This is the memory of a toy that taps rhythms. A child slides pegs into it by finger, and as it turns they press four levers.

Datum: the turning axis, at the middle of the length.
- Eight beats a turn; four lever places along the axis, 7.6 mm apart.
- Pegs: 12.2 mm long, 7.4 mm wide, 2 mm thick. One face has a cross groove 1.2 mm wide and 0.65 mm deep, centred 3.3 mm from the inner end. Outer ends must stand 32.5 mm from the axis.
- Pegs stay where they are put, cannot fall outward, and go in one way up.
- Drive: a hexagon, 5.5 mm across flats, from -15.8 to -6 mm, with an 8 mm shoulder at its root. It turns clockwise, seen from the spindle's end.
- Other end: a fixed 4.2 mm spindle, from 17.7 to 10 mm, with thrust pips at 17.1 mm.
- The levers' ends come within about 28 mm of the axis.
- Torque up to 50 mN·m. Light weight matters. 100,000 a year.

Eight channels run the full 30.4 mm, so four pegs fit side by side in each. ABS gives the channel lips some spring. The mould parts at mid-length, and each slot widens toward both mouths, which frees the steel and lets pegs in easily.

The slot is 2.2 mm wide. Near the lips' tips, beads narrow it to 1.88 mm, so each lip springs 0.06 mm against a peg and holds it by friction. A key on one wall fits the peg's groove: the peg can slide along but not fly out, and it enters only one way up. The lips end near 26 mm from the axis, clear of the levers.

The rim is a shell, 1.6 mm thick at mid-length and 0.9 mm at its ends, on a web with four ribbed spokes, which keeps it light. The hub has a hexagon bore at the driven end. At the other, a round bore with about 0.1 mm of play a side runs on the spindle.

CAD program (build123d, mm):

```python
"""Drum."""

from math import radians, tan
from build123d import *

DRAFT = 1
RIB_DRAFT = 0.6
CUT = Mode.SUBTRACT
HEX_AF = 5.5
PLACE_PITCH = 7.6
SLOTS = 8
DRUM_HALF, RIM_R, LIP_R, SLOT_FLOOR, HUB_Z = 2 * PLACE_PITCH, 23.7, 26.2, 20.3, (-15.7, 16.9)
RIM_WALL, RIM_STEP, CHANNEL_HALF, WEB_R, WEB_HALF = 1.6, 0.2, 2.35, (6, 18.3), 0.7
PEG_THICK = 2
KEY_AT = 3.3
PEG_GRIP, BEAD_R, SPINDLE_D = 0.12, 25.9, 4.2


def outline(points, radius=0):
    """A polygon with rounded corners."""
    with BuildSketch() as sketch:
        Polygon(*points, align=None)
        if radius:
            fillet(sketch.vertices(), radius)
    return sketch.sketch


def oblong(x, y, radius=0):
    return outline([(x[0], y[0]), (x[1], y[0]), (x[1], y[1]), (x[0], y[1])], radius)


def prism(sketch, z0, z1, draft=0, mode=Mode.ADD):
    """Extrudes the sketch from z0, where it has its full size, to z1 with draft."""
    solid = extrude(sketch, abs(z1 - z0), taper=draft, mode=Mode.PRIVATE)
    add(Pos(0, 0, z0) * (solid if z1 > z0 else solid.mirror(Plane.XY)), mode=mode)


def boss(at, d, z0, z1, draft=0, mode=Mode.ADD):
    """A round boss or hole of diameter d at z0, which narrows toward z1."""
    height = abs(z1 - z0)
    plane = Plane((*at, z0), z_dir=(0, 0, z1 - z0))
    add(Solid.make_cone(d / 2, d / 2 - height * tan(radians(draft)), height, plane) if draft else Solid.make_cylinder(d / 2, height, plane), mode=mode)


def hexagon(across):
    with BuildSketch() as sketch:
        RegularPolygon(across / 2, 6, major_radius=False)
    return sketch.sketch


def peg_slot():
    """A slot, wider at its mouths. A key on its leading wall holds the pegs in and one way up; a bead at the tip of each thin lip
    springs 0.06 mm against them at 0.7 % strain, so that a peg slides with 6 to 15 N and keeps its place."""
    grip, key, out = (PEG_THICK - PEG_GRIP) / 2, SLOT_FLOOR + KEY_AT, LIP_R + 1
    with BuildPart() as slot:
        for z in (0, DRUM_HALF):
            lean = z * tan(radians(RIB_DRAFT))
            half, floor, land = PEG_THICK / 2 + 0.1 + lean, SLOT_FLOOR - 0.15 - lean, 0.45 - lean
            with BuildSketch(Plane.XY.offset(z)):
                Polygon((floor, -half), (key - land - 0.1, -half), (key - land, 0.65 - half), (key + land, 0.65 - half), (key + land + 0.1, -half), (out, -half), (out, half), (floor, half), align=None)
        loft(ruled=True)
        with BuildPart(mode=CUT):  # the bead has drafted flanks, a level crest and a lead-in
            for z, crest, gap in ((0, 0.24, grip), (DRUM_HALF - 1.5, 0.1, grip), (DRUM_HALF, 0.08, grip + 0.25)):
                with BuildSketch(Plane.XY.offset(z)):
                    Polygon((BEAD_R - crest, gap), (BEAD_R + crest, gap), (BEAD_R + crest + 0.15, gap + 0.5), (BEAD_R - crest - 0.15, gap + 0.5), align=None)
            loft(ruled=True)
            mirror(about=Plane.XZ)
        mirror(about=Plane.XY)
    return slot.part


def drum_web():
    """A ring and four spokes that widen toward it."""
    with BuildSketch() as windows:
        Circle(WEB_R[1])
        Circle(WEB_R[0], mode=CUT)
        with PolarLocations(0, 4):
            Polygon((0, -1.7), (RIM_R, -5.5), (RIM_R, 5.5), (0, 1.7), align=None, mode=CUT)
        fillet(windows.vertices(), 0.8)
    with BuildSketch() as web:
        Circle(RIM_R - RIM_WALL + 0.2)
        add(windows.sketch, mode=CUT)
    return web.sketch


lean, inner = PLACE_PITCH * tan(radians(DRAFT)), RIM_R - RIM_WALL
with BuildPart() as drum:
    # Half of the rim, with a step between the places
    with BuildSketch(Plane.XZ):
        Polygon((inner, 0), (RIM_R, 0), (RIM_R - lean, PLACE_PITCH), (RIM_R - lean - RIM_STEP, PLACE_PITCH), (RIM_R - 2 * lean - RIM_STEP, DRUM_HALF), (inner + 0.2, DRUM_HALF), align=None)
    revolve(axis=Axis.Z)
    with PolarLocations(0, SLOTS):
        prism(oblong((SLOT_FLOOR - 1.45, LIP_R + 0.1), (-CHANNEL_HALF, CHANNEL_HALF), 0.5), 0, DRUM_HALF, RIB_DRAFT)
    # The web, and a rib on each of its spokes
    prism(drum_web(), 0, WEB_HALF)
    with PolarLocations(0, 4):
        prism(oblong((3, SLOT_FLOOR - 0.8), (-0.7, 0.7)), 0, 12, RIB_DRAFT)
    mirror(about=Plane.XY)
    for end in HUB_Z:
        boss((0, 0), 9, 0, end, RIB_DRAFT)
    with BuildPart(mode=CUT):
        prism(hexagon(HEX_AF + 0.1), HUB_Z[0], -5, RIB_DRAFT)
        boss((0, 0), SPINDLE_D, -5, 0, RIB_DRAFT)
        boss((0, 0), SPINDLE_D + 0.25, HUB_Z[1], 0, RIB_DRAFT)
        boss((0, 0), SPINDLE_D + 1.2, HUB_Z[1], HUB_Z[1] - 0.6, 45)
        boss((0, 0), HEX_AF + 1.3, HUB_Z[0], HUB_Z[0] + 0.8, 45)
    with PolarLocations(0, SLOTS):
        add(peg_slot(), mode=CUT)

result = drum.part
```
